On the turning column of a robot arm, the cable trunk comes down beside the column and has to be held there. The part wanted carries its clamp.

The datum is the midpoint between two M6 screws, on the flat plate that the part stands on.

- The screws are 22 mm apart, on a line running left to right.
- The trunk runs upright, 42.4 mm ahead of that line and 7 mm to the right of the datum, looking ahead.
- The bought clamp sits 116 mm above the plate. Its base is 24 mm from the trunk's centre, and it has two M4 screws, 52 mm apart, side by side. There is no room to hold nuts behind it.
- Someone may pull on the cable with 100 N.
- Workshop air, some splashing. 800 a year.

A foot and a wall at right angles do this job, so I bend one strip of S235 once. It is laser-cut, bent, then drilled and tapped, so that the bend cannot shift the holes.

The thread sets the thickness. The clamp screws need threads in the sheet itself, and 4.76 mm gives an M4 thread 4.76 / 0.7 = 6.8 turns. The strength then follows: 100 N at 116 mm bends the foot most across its two screw holes, where 48.8 mm of width is left. That gives 11,600 / 184 = 63 MPa, well below the 235 MPa yield.

The width of 62 mm leaves 5 mm from the centre of each clamp screw to the edge. The strip is centred on the trunk, not on the foot screws. The wall's front face stands 18.4 mm ahead of the screws, which puts the trunk on its line with the 24 mm clamp. The bend has an inside radius equal to the thickness and begins 8.9 mm from the screw centres, so the 10 mm heads sit flat. Powder coating keeps off rust.

The model, in OpenSCAD:

```openscad
// Upright. x points ahead, y to the left, and z up from the plate; the datum between the foot screws lies at (12, -35, 0).

$fn = 96;
eps = 0.1;

HOLDER_PITCH = 52;
HOLDER_SCREW = 4;
BRACKET_HOLES = [[-133, -24], [-133, -46]];
CLEAR_6 = 6.6;
STAY_T = 4.76;
UPRIGHT_X = -117;
UPRIGHT_FOOT = 28;  // to the middle of the folded sheet
UPRIGHT_H = 126;
TRUNK_Y = -42;
WIDTH = 62;
CORNER_R = 4;
BEND_R = STAY_T;

back = UPRIGHT_FOOT - STAY_T / 2;
front = UPRIGHT_FOOT + STAY_T / 2;
top = UPRIGHT_H + STAY_T / 2;

function arc(centre, r, from, to, steps = $fn / 4) =
    [for (k = [0 : steps])
        let (angle = from + (to - from) * k / steps)
        centre + r * [cos(angle), sin(angle)]];

module oblong(x0, x1, y0, y1, r) {
    offset(r) offset(delta = -r)
        translate([x0, y0]) square([x1 - x0, y1 - y0]);
}

// The folded sheet from the side, with x ahead and y up.
module side() {
    centre = [back - BEND_R, STAY_T + BEND_R];
    polygon(concat(
        [[0, 0]],
        arc(centre, BEND_R + STAY_T, -90, 0),
        [[front, top], [back, top]],
        arc(centre, BEND_R, 0, -90),
        [[0, STAY_T]]
    ));
}

module sheet() {
    y0 = TRUNK_Y - WIDTH / 2;
    y1 = TRUNK_Y + WIDTH / 2;
    intersection() {
        translate([0, TRUNK_Y, 0]) rotate([90, 0, 0])
            linear_extrude(WIDTH + 2, center = true) side();
        // rounded corners of the foot
        translate([0, 0, -1]) linear_extrude(top + 2)
            oblong(0, front + 3 * CORNER_R, y0, y1, CORNER_R);
        // rounded corners at the top
        translate([-1, 0, 0]) rotate([90, 0, 90]) linear_extrude(front + 2)
            oblong(y0, y1, -3 * CORNER_R, top, CORNER_R);
    }
}

module upright_holes() {
    for (p = BRACKET_HOLES)
        translate([UPRIGHT_FOOT - UPRIGHT_X + p[0], p[1], -eps])
            cylinder(d = CLEAR_6, h = STAY_T + 2 * eps);
}

module trunk_holder_holes() {
    for (way = [-1, 1])
        translate([back - eps, TRUNK_Y + way * HOLDER_PITCH / 2, UPRIGHT_H - 10])
            rotate([0, 90, 0]) cylinder(d = HOLDER_SCREW, h = STAY_T + 2 * eps);
}

difference() {
    sheet();
    upright_holes();
    trunk_holder_holes();
}
```
